One end of a conveyor roller hangs on a shaft that a fitter pushes in to get the roller between fixed rails; a spring returns it into the rail's hole. Please design that shaft.

Measure from the tube's end, inward positive.
- Rail: inner face at −7 to −8, 3 mm thick, hexagonal hole 11.3 to 11.8 across flats.
- Guide: hexagonal bore 11.4 across flats, from −7 to +15. Two fingers continue to +21 and end in lands between radii 5.7 and 7.0; these must stop the shaft from leaving.
- Spring: 10 mm inside, 12 mm outside, resting on the shaft at +23, 10 to 22 N.
- Inner stop: a step at +36, open to 13 mm diameter, in a bore of at least 14.8 mm.

The tip must go flush with the guide's outer face before the inner stop is reached. The shaft carries 350 N across it at the rail. We build 100,000 a year, for dry indoor use.

A hexagon 11.1 mm across flats slides in the guide with 0.3 mm of play and enters the smallest rail hole. The stops allow 13 mm of travel, so the tip stands 12 mm beyond the guide and goes flush with 1 mm to spare.

A flange 14 mm across and 2 mm thick does two jobs. Its outer face rests on the guide's lands, and its inner face meets the step at +36. Behind it a 9.4 mm nose, 3 mm long, centres the spring.

Even with the full 24.5 mm from mid-rail to the inner end of the guide's bore as lever, 350 N gives 350 × 24.5 / 142 = 60 MPa, so low-carbon steel is enough.

At 100,000 a year the shaft is cold headed, not turned. That suits a small flange and no undercuts. The tip is rounded by 3.5 mm, which helps it find the hole, and the hexagon's corners are trimmed to 12.5 mm.

The model, in FreeCAD:

```python
"""Sliding shaft."""

import math

import FreeCAD as App
import Part
from FreeCAD import Vector

SHOULDER = 7  # beyond each tube end: 888 overall, 1 under the width between the rails
HEX = 11.1  # 7/16 in hex roller shaft, for rail holes of 11.3 to 11.8
SLIDING_OUT = 12
HEX_CORNER = 6.25
TIP_R = 3.5
EDGE = 0.5
BUSH_L = 21
STOP_D, STOP_T, NOSE_D, NOSE_L = 14, 2, 9.4, 3
SPRING_Z = BUSH_L + STOP_T
STOP_PROFILE = [(STOP_D / 2, BUSH_L), (STOP_D / 2, SPRING_Z), (NOSE_D / 2, SPRING_Z), (NOSE_D / 2 - EDGE, SPRING_Z + NOSE_L), (0, SPRING_Z + NOSE_L)]


def half_section(*points):
    """A profile of (radius, z) points, to revolve."""
    corners = [Vector(r, 0, z) for r, z in points]
    return Part.Face(Part.makePolygon(corners + corners[:1]))


def hexagon(across, z=0):
    radius = across / 2 / math.cos(math.radians(30))
    corners = [
        Vector(radius * math.cos(math.radians(a)), radius * math.sin(math.radians(a)), z)
        for a in range(0, 360, 60)
    ]
    return Part.Face(Part.makePolygon(corners + corners[:1]))


tip = -SHOULDER - SLIDING_OUT
shaft = Part.makeCylinder(HEX_CORNER, BUSH_L - tip, Vector(0, 0, tip))
tip_edges = [e for e in shaft.Edges if abs(e.CenterOfMass.z - tip) < 0.01]
shaft = shaft.makeFillet(TIP_R, tip_edges)
# the seam goes to the middle of a flat, clear of the rounded corners
shaft.rotate(Vector(0, 0, 0), Vector(0, 0, 1), 30)
shaft = shaft.common(hexagon(HEX, tip).extrude(Vector(0, 0, BUSH_L - tip)))
stop = half_section((0, BUSH_L), *STOP_PROFILE).revolve(Vector(0, 0, 0), Vector(0, 0, 1), 360)
shaft = shaft.fuse(stop).removeSplitter()

result = shaft
Part.show(result)
```
